A small servo motor in a robot's wrist drives a toothed belt. This part holds the motor and lets the belt be tensioned. Take the motor's axis as the origin, x toward the driven pulley, heights up from the recess floor.

- Motor: hangs through a window, x −33.5 to 31.5 and y ±30.75, with its face level with the floor. Pilot 50 mm wide, 3 mm high; four screws on a 70 mm circle at 45°, M4, entering from below.
- Floor threads: M4 at x = 9 and 31, y = ±40.
- Travel: 1 mm toward the driven pulley, 3 mm away.
- The recess ends in a 49 mm radius centred at x = 8, and widens toward +x.
- The motor pulley's hub starts at 7 mm.
- Belt pull 140 N at peak, 28 mm up.
- 200 a year.

A flat plate lying on the floor does the whole job. I make it 5 mm thick: that gives the M4 motor screws a full diameter of thread and still passes 2 mm under the pulley's hub.

It is laser cut from S235, tapped and zinc plated. The 50.5 mm hole clears the motor's pilot by 0.25 mm all round; the four screws place the motor, closely enough for a belt. Four slots, 4.5 mm wide, let the plate slide 1 mm in and 3 mm out over the fixed screws, so the belt slips on slack and is then drawn tight.

The outline is a taut band round the slots and the two rear motor screws. Radii of 6 mm at the slots leave 3.75 mm of metal beside them. At the rear the plate is kept narrow: slid fully out, its corners still clear the recess's round end by about 0.5 mm. It bears on the floor along both sides of the window, close to the clamping screws.

The part in FreeCAD (millimetres):

```python
"""Small motor plate."""

import math

import FreeCAD as App
import Part
from FreeCAD import Vector

CLEAR = {3: 3.4, 4: 4.5, 5: 5.5, 6: 6.6, 8: 9, 10: 11, 12: 13.5, 16: 17.5, 20: 22}  # ISO 273, medium
frame, pilot, circle, screw = 60, 50, 70, 4  # servo J6
MOTOR_PLATE_T, SLIDE_IN, SLIDE_OUT = 5, 1, 3  # a motor slides in to take its belt, and out to tension it
MOTOR_PLATES = {80: (24, 97, 10), 60: (22, 80, 20)}  # by frame: the slots' grid, and its shift toward the driven pulley


def polar(radius, angle):
    return radius * math.cos(math.radians(angle)), radius * math.sin(math.radians(angle))


def ring(circle, count, start=0):
    return [polar(circle / 2, start + 360 * k / count) for k in range(count)]


def corners(w, h, x=0, y=0):
    return [(x + i * w / 2, y + j * h / 2) for i, j in ((1, 1), (-1, 1), (-1, -1), (1, -1))]


def band(circles):
    """The arcs (start, middle, end) of a taut band round circles (x, y, r) that are listed anticlockwise."""
    normals = [math.degrees(math.atan2(b[1] - a[1], b[0] - a[0]) - math.acos((a[2] - b[2]) / math.dist(a[:2], b[:2])))
               for a, b in zip(circles, circles[1:] + circles[:1])]
    arcs = []
    for k, (x, y, r) in enumerate(circles):
        start, sweep = normals[k - 1], (normals[k] - normals[k - 1]) % 360
        arcs.append([Vector(x + u, y + v, 0) for u, v in (polar(r, start + sweep * f) for f in (0, 0.5, 1))])
    return arcs


def outline(circles):
    """Face of that band."""
    arcs = band(circles)
    edges = []
    for arc, following in zip(arcs, arcs[1:] + arcs[:1]):
        edges.append(Part.Arc(*arc).toShape())
        edges.append(Part.LineSegment(arc[2], following[0]).toShape())
    return Part.Face(Part.Wire(edges))


w, h, shift = MOTOR_PLATES[frame]
motor_bolts = ring(circle, 4, 45)
plate_slots = corners(w, h, shift)

rim = [(*p, screw + 1) for p in motor_bolts] + [(*p, 6) for p in corners(w + SLIDE_IN + SLIDE_OUT, h, shift + (SLIDE_OUT - SLIDE_IN) / 2)]
rim = [c for c in rim if c[0] < 0 or abs(c[1]) == h / 2 or c[0] > shift + w / 2]
rim.sort(key=lambda c: math.atan2(c[1], c[0]))
slots = [[(x + end, y, CLEAR[4] / 2) for end in (-SLIDE_IN, SLIDE_OUT)] for x, y in plate_slots]

thickness = Vector(0, 0, MOTOR_PLATE_T)
plate = outline(rim).extrude(thickness)
openings = [outline(slot).extrude(thickness) for slot in slots]
openings.append(Part.makeCylinder((pilot + 0.5) / 2, MOTOR_PLATE_T))
taps = [Part.makeCylinder(screw / 2, MOTOR_PLATE_T, Vector(x, y, 0)) for x, y in motor_bolts]

result = plate.cut(openings + taps)
Part.show(result)
```
